The two outer joints of a prosthetic finger need a spring that straightens them and takes up play. One spring should serve both joints; the index and middle fingers use 400 a year.

At each joint it surrounds a 4.96 mm post, in a room 7.5 mm across and 6.4 mm long. The ends push on a ledge in the segment behind and one in the segment ahead, each reached from the top of the coil and 4.5 to 6 mm along. In the straight finger the ledges slope down from level by 25 degrees behind and 50 ahead at the middle joint, and by 50 and 30 at the end joint.

The middle joint bends up to 100 degrees, the end joint 70. I need at least 4 N mm when straight. Draw it as it stands in a middle joint bent 32 degrees. Water gets in.

The room fixes most of it: over a 4.96 mm post and inside 7.5 mm there is space for 0.6 mm wire at 6.2 mm mean diameter. That leaves a 5.6 mm bore, which still clears the post when the coil tightens. The wire is 301 spring steel, because water gets in.

Eight turns and a bit, at 0.62 mm pitch, take up under 6 mm of the 6.4 mm length, even fully bent. The rate is 190,000 x 0.6^4 / (64 x 6.2 x 8.3) = 7.5 N mm per radian, or 0.13 per degree. With 35 degrees of preload the straight joint gets 4.6 N mm, and 100 degrees of bend brings it to 17.6. Plain bending stress is then 32 x 17.6 / (3.14 x 0.6^3) = 830 MPa.

Both legs are straight and 5.5 mm long, so they end on the ledges. The two joints' leg angles differ by only 5 degrees in total, which the preload absorbs, so one spring fits both.

The model, in CadQuery:

```python
"""Return spring radial.

The post runs along Y. Both legs are drawn sloping down alike, by 53.5 degrees; in the joint, with the segment behind level, they slope by 25 and 82.
"""

import math
import cadquery as cq

LONG_PROXIMAL = 44.5
TOOTH = 3
TOOTH_PITCH = 9
TRACK_PIN_R, TRACK_PIN_ANGLE = 13, 6
MIDDLE_LUG = (10.4, -7.5)
PIP_REAR_LEG, PIP_FRONT_LEG = 25, 50
SPRING_R = 3.1
SPRING_WIRE = 0.6
SPRING_PITCH = 0.62
SPRING_TURNS = 8
SPRING_LEG = 5.5


def polar(r, angle, start=(0, 0)):
    return start[0] + r * math.cos(math.radians(angle)), start[1] + r * math.sin(math.radians(angle))


def heading(a, b):
    return math.degrees(math.atan2(b[1] - a[1], b[0] - a[0]))


def turned(point, angle, about=(0, 0)):
    return polar(math.dist(point, about), heading(about, point) + angle, about)


def ahead(point, x):
    return point[0] + x, point[1]


def coupled(pin, length, lug, flexion):
    """How far the next joint bends when a segment bends: its link runs from pin, behind the segment, to lug on the next one."""
    pin_now, reach, crank = turned(pin, flexion), math.dist(pin, ahead(lug, length)), math.hypot(*lug)
    span = math.dist(pin_now, (length, 0))
    corner = math.degrees(math.acos((span**2 + crank**2 - reach**2) / (2 * span * crank)))
    return heading((0, 0), lug) - heading(pin_now, (length, 0)) + 180 - corner


TRACK_PIN = polar(TRACK_PIN_R, TRACK_PIN_ANGLE)


def leg(slope, way):
    """Root and tip of a return spring's leg, which leaves the top of the coil forward (way 1) or back (-1) and slopes down."""
    root = polar(SPRING_R, 90 - way * slope)
    return root, polar(SPRING_LEG, 90 - way * (90 + slope), root)


def spring_angle(tooth):
    """Angle wound between the legs of a return spring beyond its whole turns, in a finger whose knuckle is locked on that tooth of its ratchet."""
    return round(PIP_REAR_LEG + PIP_FRONT_LEG + coupled(TRACK_PIN, LONG_PROXIMAL, MIDDLE_LUG, tooth * TOOTH_PITCH))


def spring_points(tooth):
    """Rear tip, rear root, front root and front tip of the wire."""
    angle = spring_angle(tooth)
    y = SPRING_PITCH * (SPRING_TURNS + angle / 360) / 2
    return [cq.Vector(x, way * y, z) for way in (-1, 1) for x, z in leg(angle / 2, way)[::way]]


def wound_wire(wire_d, r, pitch, angle, first_leg, last_leg):
    """A coil about Y, wound through that angle from the end of the first leg to the start of the last."""
    root = first_leg[-1]
    axis = cq.Location(cq.Plane(origin=(0, root.y, 0), xDir=(root.x, 0, root.z), normal=(0, 1, 0)))
    count = round(angle / 90)
    step = angle / count
    rise = pitch * step / 360
    quarter_turn = cq.Wire.makeHelix(pitch, rise, r).Edges()[0]
    quarter_turns = [
        quarter_turn.moved(axis * cq.Location((0, 0, k * rise), (0, 0, 1), k * step)) for k in range(count)
    ]
    path = cq.Wire.assembleEdges([cq.Edge.makeLine(*first_leg), *quarter_turns, cq.Edge.makeLine(*last_leg)])
    return (
        cq.Workplane(cq.Plane(origin=first_leg[0], normal=first_leg[1] - first_leg[0]))
        .circle(wire_d / 2)
        .sweep(path, transition="transformed")
    )


def make_return_spring(tooth):
    points = spring_points(tooth)
    return wound_wire(SPRING_WIRE, SPRING_R, SPRING_PITCH, 360 * SPRING_TURNS + spring_angle(tooth), points[:2], points[2:])


result = make_return_spring(TOOTH)
```
